The base of a desktop robot arm is screwed to a classroom bench by four M4 screws, 100 mm apart across and 50 mm along, and carries the arm on a 25 x 37 x 7 mm ball bearing whose axis is vertical and whose underside lies 43.5 mm above the bench. Measured from that axis, four M3 screws on a 34 mm square hold a clamp ring above and a servo plate below, two M3 screws 26 mm to either side and 34.5 mm forward hold a front cover, and a connector panel 76 mm wide stands upright 25 to 27 mm behind, with its plugs facing backward. A stalled drive tips the bearing with 2.5 N m, a 28 mm flange turns just under its inner ring, and 1,000 bases are needed a year.

One 2 mm sheet of 5052, cut by laser and bent four times into a hat, gives platform, walls and feet without a joint. The walls are 84 mm apart outside, which leaves 2 mm on each side of the panel. The flat of each foot begins 44 mm from the axis, so an M4 washer at 50 mm lies clear of the bend.

The foot slots are 10.5 x 4.4 mm at 46.5 mm pitch, and the 50 mm pitch uses 1.75 mm of each slot's 3 mm to one side. The bearing's seat is milled 37 mm wide and 1 mm deep round a 34.5 mm hole. The outer ring rests on a 1.25 mm ledge and the flange turns free.

The four M3 threads are tapped in a jig that locates in the seat, so their screws stand true to the bearing. The back stays open for the plugs.

The model, in build123d:

```python
"""Base."""

from build123d import *

T = 2.0  # every sheet
BEND_R = 2.0  # inside radius of one thickness, the least for 5052 on the brake
BEND = BEND_R + T  # from an outer face to the end of its bend
RELIEF = 1.0  # slit where a flat tab stands beside a bend
M3 = 3.0
M3_CLEAR = 3.4
BASE_W, BASE_H = 84.0, 44.5
TOP_FRONT, TOP_BACK = -34.5, 21.0
FOOT_X, FOOT_FRONT, FOOT_BACK, FOOT_WAIST_X = 54.0, -38.5, 25.5, 49.0
FOOT_GAP = (-20.0, 7.0)  # window through the foot's bend
FOOT_GAP_TOP = 5.5
FOOT_SLOT_X, FOOT_SLOT_W, FOOT_SLOT_L, FOOT_SLOT_Y = 50.0, 4.4, 10.5, (-29.5, 17.0)  # for M4 bench screws
NOSE_Y = -51.0
FRONT_SCREWS = [(side * 26.0, TOP_FRONT) for side in (-1, 1)]
UNDER_TOP = BASE_H - T
BEARING_D = 37.0
SEAT_DEPTH, SEAT_HOLE = 1.0, 34.5
BEARING_Z = BASE_H - SEAT_DEPTH
RETAINER_PITCH = 34.0
RETAINER_HOLES = [(i * RETAINER_PITCH / 2, j * RETAINER_PITCH / 2) for i in (-1, 1) for j in (-1, 1)]


def outline(corners):
    """A closed outline through (x, y) or (x, y, corner radius)."""
    with BuildSketch() as sketch:
        with BuildLine():
            Polyline([c[:2] for c in corners], close=True)
        make_face()
        for x, y, *radius in corners:
            if radius:
                fillet(sketch.vertices().sort_by_distance((x, y, 0))[0], radius[0])
    return sketch.sketch


def bend_section(centre, one_way, other_way):
    """The quarter ring of a bend, between the outward directions of its two legs."""
    with BuildSketch(Plane(centre, x_dir=one_way, z_dir=Vector(one_way).cross(Vector(other_way)))) as ring:
        Circle(BEND)
        Circle(BEND_R, mode=Mode.SUBTRACT)
        Rectangle(BEND, BEND, align=Align.MIN, mode=Mode.INTERSECT)
    return ring.sketch


half, wall_top, flat = BASE_W / 2, BASE_H - BEND, BASE_W / 2 - BEND
foot_root = half + BEND_R
with BuildPart() as base:
    # top, with its keyed front edge and two screw tabs
    with BuildSketch(Plane.XY.offset(UNDER_TOP)):
        add(outline([(flat, TOP_BACK), (-flat, TOP_BACK), (-flat, TOP_FRONT), (-29.5, TOP_FRONT, 0.5), (-29.5, -38, 1), (-22.5, -38, 1),
                     (-22, -32.5, 1), (-12, -32.5, 1), (-11, -35, 1), (0.5, -35, 1), (1.5, -33.5, 1), (13, -33.5, 1), (14, -31, 1),
                     (22, -31, 1), (22.5, -38, 1), (29.5, -38, 1), (29.5, TOP_FRONT, 0.5), (flat, TOP_FRONT)]))
        Circle(SEAT_HOLE / 2, mode=Mode.SUBTRACT)
        with Locations(*FRONT_SCREWS):
            Circle(M3_CLEAR / 2, mode=Mode.SUBTRACT)
        with Locations(*RETAINER_HOLES):  # tapped
            Circle(M3 / 2, mode=Mode.SUBTRACT)
        with Locations((-4, -31.5)):
            Circle(1.5, mode=Mode.SUBTRACT)
    extrude(amount=T)
    # right wall
    extrude(bend_section((flat, TOP_FRONT, wall_top), (1, 0, 0), (0, 0, 1)), amount=TOP_BACK - TOP_FRONT, dir=(0, 1, 0))
    with BuildSketch(Plane.YZ.offset(half - T)):
        add(outline([(TOP_BACK, wall_top), (TOP_FRONT, wall_top), (TOP_FRONT, wall_top - RELIEF, 0.4), (TOP_FRONT - RELIEF, wall_top - RELIEF, 0.4),
                     (TOP_FRONT - RELIEF, UNDER_TOP), (-42, UNDER_TOP, 2), (NOSE_Y, 37.5, 1.5), (NOSE_Y, 19.5, 2), (FOOT_FRONT, BEND),
                     (FOOT_GAP[0], BEND), (FOOT_GAP[0], FOOT_GAP_TOP, 1), (FOOT_GAP[1], FOOT_GAP_TOP, 1), (FOOT_GAP[1], BEND),
                     (FOOT_BACK, BEND), (FOOT_BACK, 13, 10), (17.5, 30, 6), (17.5, 36, 4)]))
        add(outline([(-14.5, 13.5, 2), (12, 13.5, 2), (12, 19, 3), (7.5, 26, 3), (-14.5, 26, 2)]), mode=Mode.SUBTRACT)
        with Locations((-32.5, 34.3)):
            SlotOverall(12, 4.4, mode=Mode.SUBTRACT)
        with Locations((-46.7, 31)):
            SlotOverall(10, 4.4, rotation=90, mode=Mode.SUBTRACT)
        with Locations((-46.7, 21.5)):
            Circle(2.2, mode=Mode.SUBTRACT)
    extrude(amount=T)
    # right foot
    for start, end in ((FOOT_FRONT, FOOT_GAP[0]), (FOOT_GAP[1], FOOT_BACK)):
        extrude(bend_section((foot_root, start, BEND), (-1, 0, 0), (0, 0, -1)), amount=end - start, dir=(0, 1, 0))
    with BuildSketch():
        add(outline([(foot_root, FOOT_FRONT), (FOOT_X, FOOT_FRONT, 2), (FOOT_X, -21.5, 1), (FOOT_WAIST_X, -19, 1), (FOOT_WAIST_X, 6, 1),
                     (FOOT_X, 8.5, 1), (FOOT_X, FOOT_BACK, 1), (foot_root, FOOT_BACK)]))
        with Locations(*[(FOOT_SLOT_X, y) for y in FOOT_SLOT_Y]):
            SlotOverall(FOOT_SLOT_L, FOOT_SLOT_W, rotation=90, mode=Mode.SUBTRACT)
    extrude(amount=T)
    # left wall and foot
    mirror(split(base.part, Plane.YZ.offset(flat), mode=Mode.PRIVATE), Plane.YZ)
    # seat of the 6805's outer ring
    with BuildSketch(Plane.XY.offset(BEARING_Z)):
        Circle(BEARING_D / 2)
    extrude(amount=SEAT_DEPTH, mode=Mode.SUBTRACT)

result = base.part
```
